Two identical halves close the magnetic path of a 100 kHz transformer. Design the half; 200,000 a year.

Its winding has 21 turns and sees 310 V pulses of alternating polarity. Keep peak flux density under 0.25 T.

Datum: the coil axis and the plane where the halves meet.
- The coil former's bore is 15.3 mm at that plane and widens outward.
- Its flanges are 31.8 mm across, and their outer faces lie 16.3 mm from the plane.
- The coil is 31.4 mm across.
- Beyond the flanges, ribs 15.6 mm apart must stop the core turning.
- The board is 25.6 mm from the plane, and 48 mm of width is free.

The halves are bonded face to face without a gap, and tape is wound tightly round the outside.

At 100 kHz the core must be a power ferrite, here MnZn, pressed along the legs and fired. That wants an E shape without undercuts. The three leg faces are then ground in one plane so that the halves close without a gap.

A round centre leg of 14.8 mm gives 172 mm², and 310 / (4 x 100,000 x 21 x 0.000172) = 0.21 T. It leaves 0.5 mm in the bore, which takes up 1% firing scatter. The outer legs total 171 mm², so they work equally hard. The 7 mm yoke carries half the flux each way through 105 mm², at about 0.18 T.

The window is 32.5 mm across, 0.35 mm a side over the flanges, and 16.6 mm deep, 0.3 mm beyond them. Its sharp edges at front and rear are chamfered. A thickness of 15 mm fits between the ribs. Overall it is 43 mm wide and 23.6 mm high, with 0.5 mm radii where the tape turns the outer corners.

The part in CadQuery (millimetres):

```python
"""Core half. The ground leg faces lie on z = 0, the yoke above them."""

import cadquery as cq

CORE_W, CORE_T, CORE_H, CORE_CORNER = 43, 15, 23.6, 0.5
WINDOW_MOUTH = 32.4  # over the chamfered edges of the outer legs
LEG_D, YOKE_H, WINDOW_D = 14.8, 7, 32.5  # leg and window as ETD44; the outer legs together match the centre leg
ON_BASE = (True, True, False)
stock = 0

base = cq.Workplane("XY", origin=(0, 0, -stock))
window_h = CORE_H - YOKE_H + stock
waist = WINDOW_MOUTH - CORE_T  # the 45 degree chamfers run in to the middle plane

mouths = (
    base.polyline(
        [
            (-WINDOW_MOUTH / 2, -CORE_T / 2),
            (WINDOW_MOUTH / 2, -CORE_T / 2),
            (waist / 2, 0),
            (WINDOW_MOUTH / 2, CORE_T / 2),
            (-WINDOW_MOUTH / 2, CORE_T / 2),
            (-waist / 2, 0),
        ]
    )
    .close()
    .extrude(window_h)
)
window = (
    base.circle(WINDOW_D / 2)
    .extrude(window_h)
    .union(mouths)
    .cut(base.circle(LEG_D / 2).extrude(window_h))
)

core = (
    base.box(CORE_W, CORE_T, CORE_H + stock, centered=ON_BASE)
    .edges("|Y and >Z")
    .fillet(CORE_CORNER)
    .cut(window)
)

result = core
```
